The levelling rods of a palletizing robot end in eyes that grip a steel pin. This is the eye with the right-hand thread, 600 a year. Take the pin's axis as datum.

The pin measures 40.04 mm where it is pressed in, and there are 46 mm between its head and the boss that it turns in. The rod's M30 × 1.5 stud ends 94 mm from the axis and has 65 mm of thread, and its lock nut, 46 mm across flats and 24 mm high, bears on the eye at 132 mm. The rod is turned to level the tool, so the stud must be able to go several millimetres deeper. A fitter has to hold the eye while he tightens the nut. Load: 8.7 kN, pulling or pushing.

A press fit, a deep thread and spanner flats in one small piece make a good casting. I use ductile iron, which stands the hoop stress of a pressed pin, sand cast and then faced, bored and tapped.

The head is 44 mm wide, leaving 2 mm to the boss, and about 78 mm across, so 19 mm of iron surround the 40 mm bore. The stem is 42 mm in diameter. The thread is 48 mm deep: the stud fills 38 mm, and 10 mm remain. Levelling can use only 3 mm of them as the rod is drawn, because eye and lock nut take 38 + 24 = 62 mm of the stud's 65 mm of thread. To use all 10 mm, the studs at both ends of the rod must be threaded for 72 mm, with the shoulder behind the thread moved back 7 mm, before the rods are made; the eye can stay as it is. Where the stem surrounds the thread its section is 678 mm², and 8.7 kN gives 13 MPa.

At the end the stem grows to a 52 mm collar, which gives the lock nut a full face. Two flats, 46 mm apart, are milled on it, so the same size of spanner fits eye and nut.

The part in build123d (millimetres):

```python
"""Rod eye."""

import math
from functools import cache
from build123d import *

DRAFT = 1.5
LEAD_IN = 1
SLOPE = math.tan(math.radians(DRAFT))
SMALL_SEAL = (40, 55, 7)
FINE = 1.5  # pitch of the nuts and the rod ends
EYE_R, EYE_W, STEM_R, COLLAR_R, COLLAR_FROM, COLLAR_FLATS, EYE_L, EYE_THREAD = 39, 44, 21, 26, 114, 46, 132, 48
ROD_M = 30
FLIP, ALONG_X = Rot(180, 0, 0), Rot(0, 90, 0)
CUT = Mode.SUBTRACT
ON = (Align.CENTER, Align.CENTER, Align.MIN)


def outline(*points):
    """A polygon; a point with a third figure is rounded by that radius."""
    with BuildSketch() as sketch:
        with BuildLine():
            Polyline(*[p[:2] for p in points], close=True)
        make_face()
        for p in points:
            if len(p) == 3:
                fillet(sketch.vertices().sort_by_distance((p[0], p[1], 0))[0], p[2])
    return sketch.face()


@cache
def turned(*profile):
    """A solid about Z from (radius, z) points."""
    with BuildPart() as part:
        revolve(outline(*profile).moved(Location(Plane.XZ)), Axis.Z)
    return part.part


def boss(radius, low, mid, high, edge=2):
    """A cast barrel, widest at the parting."""
    return turned((0, low), (radius - (mid - low) * SLOPE, low, edge), (radius, mid), (radius - (high - mid) * SLOPE, high, edge), (0, high))


def faced(radius, height=12):
    """The stock that is milled off above z = 0."""
    return turned((0, 0), (radius, 0), (radius, height), (0, height))


def bored(diameter, depth):
    """A seat below z = 0 with its lead-in."""
    r = diameter / 2
    return turned((0, 0), (r + LEAD_IN, 0), (r, -LEAD_IN), (r, -depth), (0, -depth))


def sunk(diameter, depth):
    return turned((0, 0), (diameter / 2, 0), (diameter / 2, -depth), (0, -depth))


@cache
def rod_eye_casting():
    with BuildPart() as eye:
        add(boss(EYE_R + 0.5, -EYE_W / 2 - 2, 0, EYE_W / 2 + 2, 3))
        add(turned((0, 20), (STEM_R, 20), (STEM_R, COLLAR_FROM - 2, 3), (COLLAR_R, COLLAR_FROM + 2, 3), (COLLAR_R, EYE_L + 2), (0, EYE_L + 3)).moved(ALONG_X * Rot(0, 0, 90)))
        fillet(eye.edges(Select.NEW), 3)
    return eye.part


with BuildPart() as eye:
    add(rod_eye_casting())
    split(bisect_by=Plane.YZ.offset(EYE_L), keep=Keep.BOTTOM)
    for side in (Rot(), FLIP):
        with Locations(side * Pos(0, 0, EYE_W / 2)):
            add([faced(EYE_R + 1), bored(SMALL_SEAL[0], EYE_W - 4)], mode=CUT)
        with Locations(side * Pos(EYE_L, 0, COLLAR_FLATS / 2)):  # for the spanner that holds the eye against its lock nut
            Box(2 * (EYE_L - COLLAR_FROM + 4), 2 * COLLAR_R, 10, align=ON, mode=CUT)
    with Locations(Pos(EYE_L, 0) * ALONG_X):
        add([sunk(ROD_M, EYE_THREAD), sunk(ROD_M - FINE, EYE_THREAD + 6)], mode=CUT)

result = eye.part
```
